Base of a benchtop dispensing robot, carrying a sliding table, a bridge on two columns, and covers. 300 a year. Datum: x mid-width, y rearward from the columns' front, z bench; mm.
- Feet: M5, x±200, y-314/57, z23.5.
- Columns: faces x±215, y0–114; M6 y17/97, z42/97; 6 mm dowels y17/97, z69.5.
- Rail: 20×424, centre x0, y-117, seat z112, M5 at 60 pitch.
- NEMA 23 motor, shaft up: x-33, y74, face z102.
- Belt tensioner, same face: M4 x-33, y-311/-298; lug M4 x-42/-24, y-278; 10 mm pin y-324, travel ±3.
- Home sensor: M3 x36.5/43.5, y-291, z112; its plug passes a 12 mm hole at x40, y-268.
- Shell and end stops: M4 x±64, y-338/-117/104, z133.5.
- Other covers, M4: x±210.5, y-174, z37; x±199, y-150, z23.5; x±204, y114, z32/70.
- Cable: 25 mm into left column, y57, z75.
- Loads: 500 N on feet; 12 kg hits end stops at 0.8 m/s.

The rail, columns and covers all need faces at fixed places from each other, so one A356 sand casting carries them. The feet are milled first. Standing on them, the frame gets its rail seat, posts and column pads in one set-up, which makes the bridge square to the table.

The deck is 8 mm thick, with ribs reaching 24 mm below it. The side walls taper from about 9 mm at the deck to 6 mm at the foot, because the draft is 1° a side. Four openings of about 90 x 130 mm save roughly 1 kg.

The column pads are about 23 mm thick, enough for M6 holes drilled 18.5 mm deep. A 1.5 mm shoulder beside the rail sets its line.

The table can run into the end stops above the deck, so the four end posts each have a rib 22 mm long, pointing toward the middle. Under the deck, spot faces at z 102 give the motor and tensioner a true seat on the rough casting.

CAD program (CadQuery, mm):

```python
"""Base frame. Ribbed aluminium casting that carries the Y axis, the shell and the columns"""

import math
import cadquery as cq

UP, DOWN, RIGHT, LEFT, BACK = (0, 0, 1), (0, 0, -1), (1, 0, 0), (-1, 0, 0), (0, 1, 0)
SIDES = (-1, 1)
PITCH = {3: 0.5, 4: 0.7, 5: 0.8, 6: 1.0}
CLEAR = {3: 3.4, 4: 4.5, 5: 5.5, 6: 6.6}
LEAD_IN = 0.5
DOWEL = {4: (10, 6), 6: (16, 10)}  # ISO 2338: length, and how much of it is pressed in
DOWEL_FIT = 0.02
THICK = 1.5
STROKE = 300
STROKE_MIDDLE_Y = -117
FOOT_H = 22
FEET = [(s * 200, y) for y in (-314, 57) for s in SIDES]
FRAME_Z = FOOT_H + THICK
SHELL_W = 424
SHELL_TOP = 135
REAR_Y = 114
DECK_TOP, DECK_T, DECK_FRONT, DECK_REAR = 108, 8, -345, 111  # cast frame
WALL_X, WALL_T, RIB_T, RIB_H, ROOT, DRAFT, CAST_STOCK = 208, 9, 8, 32, 2, 1, 2
SPINE_RIB_X, CROSS_RIBS_Y = 80, (-150, 15, 36)
DECK_WINDOWS = [(s * 141, y) for y in (-232, -70) for s in SIDES]
DECK_WINDOW = (90, 130)
PAD_T, PAD_FRONT = 24, 3  # the pads that carry the columns and the rear feet
SIDE_SCREW_Y, SIDE_SCREW_Z, SIDE_PAD_W = -174, 37, 16  # low on each flank of the shell
POST_X, POST_D, POST_RIB_L = 64, 13, 22  # the posts that carry the shell; those at the ends have a rib for the buffers' blow
FLOOR_SCREWS = [(s * 199, CROSS_RIBS_Y[0]) for s in SIDES]
REAR_SCREWS = [(s * 204, z) for z in (32, 70) for s in SIDES]
LOOM_HOLES = [(s * 100, y) for y in (-332, 80) for s in SIDES]  # for the milling fixture, and later for cable ties
CABLE_HOLE_D, CABLE_HOLE_Z = 25, 75  # from the base into a column
SPAN = 430
COLUMN_D = 114
COLUMN_FOOT_BOLTS = [(s * 40, z) for z in (42, 97) for s in SIDES]
COLUMN_DOWELS = [(s * 40, 69.5) for s in SIDES]  # between the foot's bolts
Y_RAIL_Z = 112
Y_AXIS = cq.Plane(origin=(0, STROKE_MIDDLE_Y, Y_RAIL_Z), xDir=BACK, normal=UP)
MOTOR_AT, IDLER_AT = 191, -207
SENSOR_SIDE = -40
SEAT_T, SHOULDER_H, SHOULDER_W = 10, 1.5, 4
RAIL_PITCH = 60
RAIL_L = 424
RAIL_SCREWS = [RAIL_PITCH * k for k in range(-3, 4)]
MOTOR_W = 57
PILOT_D = 38.1
MOTOR_HOLES = [(a * 47.14 / 2, b * 47.14 / 2) for a in SIDES for b in SIDES]  # NEMA 23
BELT_Y = 33
TENSIONER_SLOTS = (13, 26)
TENSION_TRAVEL = 6
PIN_COLLAR_D = 10
LUG_AT = 46
LUG_SCREW_Y = 9
FLAG_AT = -25
FLAG_W = 20
SENSOR_AT = FLAG_AT - STROKE / 2 - FLAG_W / 2 + 2
SENSOR_SCREWS = [(9, s * 3.5) for s in SIDES]
SENSOR_LEAD_AT = 32
SENSOR_LEAD_D = 12
END_BLOCK_AT = 221
END_BLOCKS_Y = [STROKE_MIDDLE_Y + s * END_BLOCK_AT for s in SIDES]
POSTS = [(s * POST_X, y) for y in (*END_BLOCKS_Y, STROKE_MIDDLE_Y) for s in SIDES]


def at(point, way=UP):
    """A place whose z axis points along way."""
    return cq.Plane(origin=point, xDir=BACK if abs(way[0]) > 0.9 else RIGHT, normal=way)


def on_axis(x, y, z=0):
    """A point given along, across and above the Y rail."""
    return Y_AXIS.toWorldCoords((x, y, z)).toTuple()


def oblong(x0, x1, y0, y1, r):
    """The outline of a rectangle with rounded corners."""
    x0, x1 = sorted((x0, x1))
    corners = [cq.Vector(x, y, 0) for x, y in ((x0, y0), (x1, y0), (x1, y1), (x0, y1))]
    face = cq.Face.makeFromWires(cq.Wire.makePolygon(corners, close=True))
    return face.fillet2D(r, face.Vertices()).outerWire()


def disc(x, y, d):
    return cq.Wire.makeCircle(d / 2, cq.Vector(x, y, 0), cq.Vector(0, 0, 1))


def block(x0, x1, y0, y1, z0, z1):
    return (
        cq.Workplane()
        .box(abs(x1 - x0), abs(y1 - y0), abs(z1 - z0))
        .translate(((x0 + x1) / 2, (y0 + y1) / 2, (z0 + z1) / 2))
    )


def sunk(points, way, *rows):
    """Holes that open toward way at the points, from rows (diameter, depth)."""
    profile = [(0, 0), *[(d / 2, -depth) for d, depth in rows], (0, -rows[-1][1])]
    hole = cq.Workplane("XZ").polyline(profile).close().revolve(360, (0, 0, 0), (0, 1, 0)).val()
    return cq.Workplane().newObject([hole.moved(at(p, way).location) for p in points])


def drilled(points, way, d, depth):
    return sunk(points, way, (d, 0), (d, depth))


def bored(points, way, d, depth):
    """A seat with its lead-in."""
    return sunk(points, way, (d + 2 * LEAD_IN, 0), (d, LEAD_IN), (d, depth))


def tapped(points, way, m, depth):
    """Blind threads, drilled three pitches deeper."""
    core = m - PITCH[m]
    return sunk(points, way, (m, 0), (m, depth), (core, depth), (core, depth + 3 * PITCH[m]))


def reamed(points, way, d, depth):
    return sunk(points, way, (d + 0.6, 0), (d, 0.3), (d, depth))


def dowel_seats(points, way, d):
    return reamed(points, way, d - DOWEL_FIT, DOWEL[d][1])


def tapered(outline, z0, z1, draft=DRAFT):
    """An outline at z0 drawn to z1, narrowing by the draft."""
    narrowed = outline.offset2D(-abs(z1 - z0) * math.tan(math.radians(draft)))[0]
    return cq.Workplane(obj=cq.Solid.makeLoft([outline.translate(cq.Vector(0, 0, z0)), narrowed.translate(cq.Vector(0, 0, z1))]))


def upright_inside_corners(part):
    """Edges that the metal closes in by more than half."""
    solid = part.solids().val()
    turns = [math.radians(45 * k + 20) for k in range(8)]
    around = [cq.Vector(0.3 * math.cos(a), 0.3 * math.sin(a), 0) for a in turns]
    return (
        part.edges()
        .filter(lambda e: e.Length() > 15 and abs(e.tangentAt(0.5).z) > 0.95)
        .filter(lambda e: sum(solid.isInside(e.positionAt(0.5) + v) for v in around) > 4)
    )


def drive_seats(body):
    """What the belt axis needs in its wall: rail, motor, tensioner, lug and home sensor."""
    threads = [(MOTOR_AT + x, BELT_Y + y) for x, y in MOTOR_HOLES] + [(IDLER_AT + x, BELT_Y) for x in TENSIONER_SLOTS]
    threads += [(IDLER_AT + LUG_AT, BELT_Y + s * LUG_SCREW_Y) for s in SIDES]
    through = SEAT_T + SHOULDER_H
    idler_slot = (
        cq.Workplane(cq.Plane(origin=on_axis(IDLER_AT, BELT_Y, -SEAT_T), xDir=BACK, normal=UP))
        .slot2D(PIN_COLLAR_D + 1 + TENSION_TRAVEL, PIN_COLLAR_D + 1)
        .extrude(through)
    )
    return (
        body.cut(drilled([on_axis(x, 0) for x in RAIL_SCREWS], UP, 5, SEAT_T + 3))
        .cut(bored([on_axis(MOTOR_AT, BELT_Y, -SEAT_T)], DOWN, PILOT_D + 0.05, through))
        .cut(drilled([on_axis(*p, -SEAT_T) for p in threads], DOWN, 4, through))
        .cut(drilled([on_axis(SENSOR_AT + x, SENSOR_SIDE + y) for x, y in SENSOR_SCREWS], UP, 3, SEAT_T + 3))
        .cut(drilled([on_axis(SENSOR_AT + SENSOR_LEAD_AT, SENSOR_SIDE)], UP, SENSOR_LEAD_D, SEAT_T + 3))
        .cut(idler_slot)
    )


def frame_casting():
    """The frame as cast, parted at the top of its deck, with stock on the faces that are milled."""
    low, under, high = FRAME_Z - CAST_STOCK, DECK_TOP - DECK_T, DECK_TOP - RIB_H
    inner, pad, rib = WALL_X - WALL_T / 2, SPAN / 2 + CAST_STOCK + 1.5, RIB_T / 2
    sensor_x, sensor_y, _ = on_axis(SENSOR_AT, SENSOR_SIDE)
    walls = [oblong(s * (WALL_X - WALL_T), s * WALL_X, DECK_FRONT - 1, PAD_FRONT + 10, 3) for s in SIDES]
    walls += [oblong(s * (SPAN / 2 - PAD_T), s * pad, PAD_FRONT, REAR_Y + CAST_STOCK + 1.5, 3) for s in SIDES]
    walls += [disc(x, y, 18) for x, y in FEET[:2] + FLOOR_SCREWS]
    walls += [oblong(s * (inner - 1), s * (SHELL_W / 2 + CAST_STOCK), SIDE_SCREW_Y - SIDE_PAD_W / 2, SIDE_SCREW_Y + SIDE_PAD_W / 2, 2) for s in SIDES]
    ribs = [oblong(s * SPINE_RIB_X - rib, s * SPINE_RIB_X + rib, FEET[0][1] - 10, DECK_REAR - 8, 3) for s in SIDES]
    ribs += [oblong(s * (SPINE_RIB_X - 1), s * inner, FEET[0][1] - rib, FEET[0][1] + rib, 2) for s in SIDES]
    ribs += [oblong(-inner, inner, y - rib, y + rib, 2) for y in CROSS_RIBS_Y]

    flares = [tapered(outline.offset2D(ROOT)[0], under, under - ROOT - 0.4, 45) for outline in walls + ribs]
    roots = flares[0]
    for flare in flares[1:]:
        roots = roots.union(flare)
    roots = roots.intersect(block(1 - inner, inner - 1, DECK_FRONT + 1, DECK_REAR - 1, low, under))

    casting = tapered(oblong(-inner, inner, DECK_FRONT, DECK_REAR, 3), DECK_TOP, under)
    for x, y in DECK_WINDOWS:
        window = oblong(x - DECK_WINDOW[0] / 2, x + DECK_WINDOW[0] / 2, y - DECK_WINDOW[1] / 2, y + DECK_WINDOW[1] / 2, 15)
        casting = casting.cut(tapered(window, under, DECK_TOP, 2))
    for outline in walls:
        casting = casting.union(tapered(outline, DECK_TOP, low))
    for outline in ribs:
        casting = casting.union(tapered(outline, DECK_TOP, high))
    casting = upright_inside_corners(casting).fillet(ROOT + 1)
    casting = casting.union(roots)
    for x, y in POSTS:
        casting = casting.union(tapered(disc(x, y, POST_D), DECK_TOP, SHELL_TOP - THICK + CAST_STOCK))
    for x, y in POSTS[:4]:
        ends = sorted((y, y + math.copysign(POST_RIB_L, STROKE_MIDDLE_Y - y)))
        casting = casting.union(tapered(oblong(x - rib, x + rib, *ends, 3), DECK_TOP, SHELL_TOP - THICK + CAST_STOCK))
        foot = oblong(x - rib - ROOT, x + rib + ROOT, ends[0] - ROOT, ends[1] + ROOT, 3 + ROOT)
        casting = casting.union(tapered(foot, DECK_TOP, DECK_TOP + ROOT + 0.4, 45))
    rail_pad = oblong(-13, 10 + SHOULDER_W + 1, STROKE_MIDDLE_Y - RAIL_L / 2 - 3, STROKE_MIDDLE_Y + RAIL_L / 2 + 3, 3)
    casting = casting.union(tapered(rail_pad, DECK_TOP, Y_RAIL_Z + SHOULDER_H + CAST_STOCK, 5))
    sensor_pad = oblong(sensor_x - 10, sensor_x + 10, sensor_y - 7, sensor_y + 21, 3)
    casting = casting.union(tapered(sensor_pad, DECK_TOP, Y_RAIL_Z + CAST_STOCK, 5))
    deck = max(casting.faces("|Z").vals(), key=lambda f: f.Area())
    feet = [w for w in deck.innerWires() if abs(w.Center().x) < POST_X - POST_D or w.Length() < 4 * POST_D]
    return casting.newObject([edge for wire in feet for edge in wire.Edges()]).fillet(ROOT)


def frame_pockets():
    """The spot faces under the deck, for the motor and for the tensioner with its lug."""
    half = MOTOR_W / 2 + 3
    return [
        cq.Workplane(cq.Plane(origin=on_axis(x + (a + b) / 2, BELT_Y, -SEAT_T), xDir=BACK, normal=UP))
        .rect(b - a, 2 * w)
        .extrude(-DECK_T)
        .edges("|Z")
        .fillet(7)
        for x, a, b, w in ((MOTOR_AT, -half, half, half), (IDLER_AT, -16, LUG_AT + 22, 18))
    ]


frame = (
    frame_casting()
    .cut(block(-SPAN, SPAN, -SPAN, SPAN, 0, FRAME_Z))
    .cut(block(-SPAN, SPAN, -SPAN, SPAN, SHELL_TOP - THICK, SPAN))
    .cut(block(-SPAN, SPAN, REAR_Y, SPAN, 0, SPAN))
    .cut(block(-20, 10, -SPAN, SPAN, Y_RAIL_Z, SPAN))
    .cut(block(10, 20, -SPAN, SPAN, Y_RAIL_Z + SHOULDER_H, SPAN))
    .cut(block(25, 55, -SPAN, SPAN, Y_RAIL_Z, SPAN))
)
for pocket in frame_pockets():
    frame = frame.cut(pocket)
frame = drive_seats(frame)
for s in SIDES:
    frame = (
        frame.cut(block(s * SPAN / 2, s * SPAN, -SPAN, SPAN, 0, SPAN))
        .cut(tapped([(s * SPAN / 2, COLUMN_D / 2 + y, z) for y, z in COLUMN_FOOT_BOLTS], (s, 0, 0), 6, 15.5))
        .cut(dowel_seats([(s * SPAN / 2, COLUMN_D / 2 + y, z) for y, z in COLUMN_DOWELS], (s, 0, 0), 6))
        .cut(block(s * (SHELL_W / 2 - THICK), s * SPAN, SIDE_SCREW_Y - SIDE_PAD_W, SIDE_SCREW_Y + SIDE_PAD_W, 0, SPAN))
        .cut(drilled([(s * (SHELL_W / 2 - THICK), SIDE_SCREW_Y, SIDE_SCREW_Z)], (s, 0, 0), 4, WALL_T + 3))
    )
frame = (
    frame.cut(drilled([(-SPAN / 2, COLUMN_D / 2, CABLE_HOLE_Z)], LEFT, CABLE_HOLE_D, PAD_T + 1))
    .cut(drilled([(*p, DECK_TOP) for p in LOOM_HOLES], UP, CLEAR[6], DECK_T))
    .cut(tapped([(x, y, SHELL_TOP - THICK) for x, y in POSTS], UP, 4, 10))
    .cut(tapped([(x, y, FRAME_Z) for x, y in FEET], DOWN, 5, 11))
    .cut(tapped([(x, y, FRAME_Z) for x, y in FLOOR_SCREWS], DOWN, 4, 9))
    .cut(tapped([(x, REAR_Y, z) for x, z in REAR_SCREWS], BACK, 4, 8))
)

result = frame
```
